Current for a mirror's lamp must cross a pivot that can turn for ever in one direction. A fixed, sprung contact presses on the end of the turning pin; please design that contact. It carries no weight.

Along the pivot axis, from the housing's face inward:
- the pin's tip is at 4.0 mm; the pin is 4 mm across, with a dome 1 mm high;
- a nylon guide has a 4.2 mm mouth up to 2.4 mm, then a 6.6 mm bore up to 8.8 mm. The contact must stay captive behind the mouth when the pin is taken out;
- a washer with a 4.3 mm hole fills 8.8 to 9.6 mm;
- a spring, 6 mm outside and 5 mm inside, stands on that washer and gives 5 N at a length of 4.0 mm;
- behind the washer a space 6.5 mm across runs on to 16 mm.

A stranded lead, 0.9 mm over its insulation, is soldered to the contact and must not be twisted. 0.42 A at 6 V, damp air, 60,000 a year.

If the pin rubbed on a wide ring it would drag the contact round and twist the lead. So the front has a shallow dish, 0.6 mm deep over 4.2 mm. Its radius is about 4 mm and the pin's dome has 2.5 mm, so they touch only on the axis, where friction has almost no lever.

The head is 6.4 mm across: free in the 6.6 mm bore, too wide for the 4.2 mm mouth. It is 1.4 mm thick, which leaves the spring its 4.0 mm in front of the washer.

A 3.5 mm tail passes through spring and washer. The whole is 7.5 mm long, so the tail ends 1.3 mm behind the washer. When the pin is out the contact moves forward by 1 mm, and the tail still stays in its hole. A pocket in its end, 1.8 mm wide and 3 mm deep, takes the lead and solder.

Cold-headed C260 brass suits this stepped round shape at 60,000 a year; nickel plating keeps the contact point clean.

The part in FreeCAD (millimetres):

```python
"""Contact cup. Its dish is flatter than the pin's dome: they touch on the axis only, so the pin's turning doesn't twist the lead.
z = 0 is the cup's front rim, 3.4 mm inward from the housing's face; z runs inward."""

import FreeCAD as App
import Part
from FreeCAD import Vector

BUSH_PLAY = 0.2
CUP_D, CUP_T, CUP_DISH, CUP_TAIL_D, CUP_L = 6.4, 1.4, 0.6, 3.5, 7.5
BUCKET_D, BUCKET_L = 1.8, 3  # solder bucket in the tail's end
PIN_D = 4

dish, r, tail = (PIN_D + BUSH_PLAY) / 2, CUP_D / 2, CUP_TAIL_D / 2
dish_r = (dish**2 + CUP_DISH**2) / (2 * CUP_DISH)  # radius of the dish's sphere

result = (
    Part.makeCylinder(r, CUP_T)
    .fuse(Part.makeCylinder(tail, CUP_L - CUP_T, Vector(0, 0, CUP_T)))
    .cut(Part.makeCylinder(BUCKET_D / 2, BUCKET_L, Vector(0, 0, CUP_L - BUCKET_L)))
    .cut(Part.makeSphere(dish_r, Vector(0, 0, CUP_DISH - dish_r)))
    .removeSplitter()
)
Part.show(result)
```
